We need the floor plate for the front of a welded base frame, 60 a year. Datum: the turntable's axis, x towards the robot.

The frame's outline runs from x -165 to 945 and is ±1160 wide, but only ±810 ahead of x -45. A machined pad, x -145 to 425 and ±250 wide, stands up through the plate.

- Tools and lifting eyes up to 45 mm across go down at (129, ±990) and (375, ±990).
- Cables in 25 mm bushes come up at (835, 230) and (585, ±300).
- M6 cable clips: (245, ±300), (385, ±300).
- M6 bracket screws: (-77, 345), (-101, 339), (77, -345), (101, -339).
- A hand must get in round (715, 0) and (735, -930).
- Beams 120 mm wide lie under the plate: lengthways at y ±310 (up to x 425) and ±1100, and across at x 19 (from y ±370 outwards), 485 and 945.

Two buffer posts are welded on, 80 long × 70 wide, starting at (2, 460) and (226, -400) and running at 14.6° from x towards +y. Each takes about 13 kN, 100 mm up, if the table overruns.

The plate is walked on, welded to the beams and tapped from above, so I make it of 12 mm S235, which gives an M6 thread two diameters. At 1,110 × 2,320 it comes out of one 1,250 × 2,500 sheet. It is cut by laser, then drilled and tapped.

The opening for the pad is 572 × 502, 1 mm clear all round, so the pad can be set by itself before welding. The four tool holes are Ø50 and can be plugged. The cable holes are Ø25.

For hands I cut two windows of 200 × 130 with 15 mm corners, each with four M6 threads on 218 × 148 for a cover.

The posts bring 13 kN × 0.1 m = 1,300 N m each into the plate. The post at (2, 460) stands almost wholly on a beam. The one at (226, -400) has only its inner edge over one, by 24 mm at most. If only a strip as wide as that post bent, with half the moment to each side, it would see 650 N m / (70 × 12² / 6 mm³) = 387 N/mm², and S235 yields at 235. So it needs the help of the plate beside it, and the plate has to be tested there with a full-speed overrun.

CAD program (CadQuery, mm):

```python
"""Front deck, with its top on z = 0. The origin is on the robot's axis; the turntable's axis, the brief's datum, is at x = -1825."""

import cadquery as cq

V = cq.Vector
SIDES = (1, -1)

DECK_T = 12
BEAM_W = 120
CAP_T = 4
FRONT, HALF_W = -1870, 1160
NOSE = -1990
NOSE_HALF = 810
CROSS_X = (-1340, -880)
BEARER_Y = 310
INNER_HALF = HALF_W - BEAM_W
DUCT_D = 25
DECK_OUTLETS = [(-990, 230), (-1240, 300), (-1240, -300)]  # a hand reaches each from a window
CLIPS = [V(x, y) for y in (300, -300) for x in (-1440, -1580)]
BLOCK = 100
ACCESS_D = 50
CORNER, CORNER_Y = (BEAM_W + BLOCK) / 2, INNER_HALF - BLOCK / 2
JACKS = [(FRONT + CAP_T + BEAM_W / 2 + CORNER, s * CORNER_Y) for s in SIDES]
LIFTS = [(CROSS_X[0] - CORNER, s * CORNER_Y) for s in SIDES]
ACCESS_HOLES = JACKS + LIFTS  # plugged holes in the deck let drill, socket and eyes down to the blocks
SERVICE_WINDOW = (200, 130)
SERVICE_SCREWS = (218, 148)
SERVICE = [(-1110, 0), (-1090, -930)]
TABLE = V(-1825, 0, 0)
TABLE_PAD_U, TABLE_PAD_W = (-145, CROSS_X[0] - BEAM_W / 2 - TABLE.x), 2 * BEARER_Y - BEAM_W
RAIL_AT = 112
DOG_AT = V(-RAIL_AT, 430)
DOG_D = 50
DOG_OUT = DOG_AT.normalized()
SWITCH_NOSE = 25
SWITCH_GAP = 5
SWITCH_BRACKET = (44, 120, 50)

SWITCH_BRACKETS = [
    cq.Plane(
        origin=TABLE + (DOG_AT - DOG_OUT * (DOG_D / 2 + SWITCH_GAP + SWITCH_NOSE)) * s,
        xDir=DOG_OUT * -s,
        normal=(0, 0, 1),
    )
    for s in SIDES
]
BRACKET_HOLES = [(SWITCH_BRACKET[2] - 14, s * 12, 0) for s in SIDES]
BRACKET_TAPS = [at.toWorldCoords(hole) for at in SWITCH_BRACKETS for hole in BRACKET_HOLES]
TABLE_PAD_AT, TABLE_PAD_L = sum(TABLE_PAD_U) / 2, TABLE_PAD_U[1] - TABLE_PAD_U[0]

x0, x1 = NOSE, CROSS_X[1]

windows = (
    cq.Workplane("XY")
    .pushPoints(SERVICE)
    .box(*SERVICE_WINDOW, 2 * DECK_T)
    .edges("|Z")
    .fillet(15)
)

result = (
    cq.Workplane("XY")
    .polyline([
        (x1, -HALF_W),
        (x1, HALF_W),
        (FRONT, HALF_W),
        (FRONT, NOSE_HALF),
        (x0, NOSE_HALF),
        (x0, -NOSE_HALF),
        (FRONT, -NOSE_HALF),
        (FRONT, -HALF_W),
    ])
    .close()
    .extrude(-DECK_T)
    .pushPoints([(TABLE.x + TABLE_PAD_AT, 0)])
    .rect(TABLE_PAD_L + 2, TABLE_PAD_W + 2)
    .cutThruAll()
    .pushPoints(DECK_OUTLETS)
    .circle(DUCT_D / 2)
    .cutThruAll()
    .pushPoints(ACCESS_HOLES)
    .circle(ACCESS_D / 2)
    .cutThruAll()
    .pushPoints(BRACKET_TAPS + CLIPS)
    .circle(6 / 2)
    .cutThruAll()
    .pushPoints(SERVICE)
    .rect(*SERVICE_SCREWS, forConstruction=True)
    .vertices()
    .circle(6 / 2)
    .cutThruAll()
    .cut(windows)
)
```
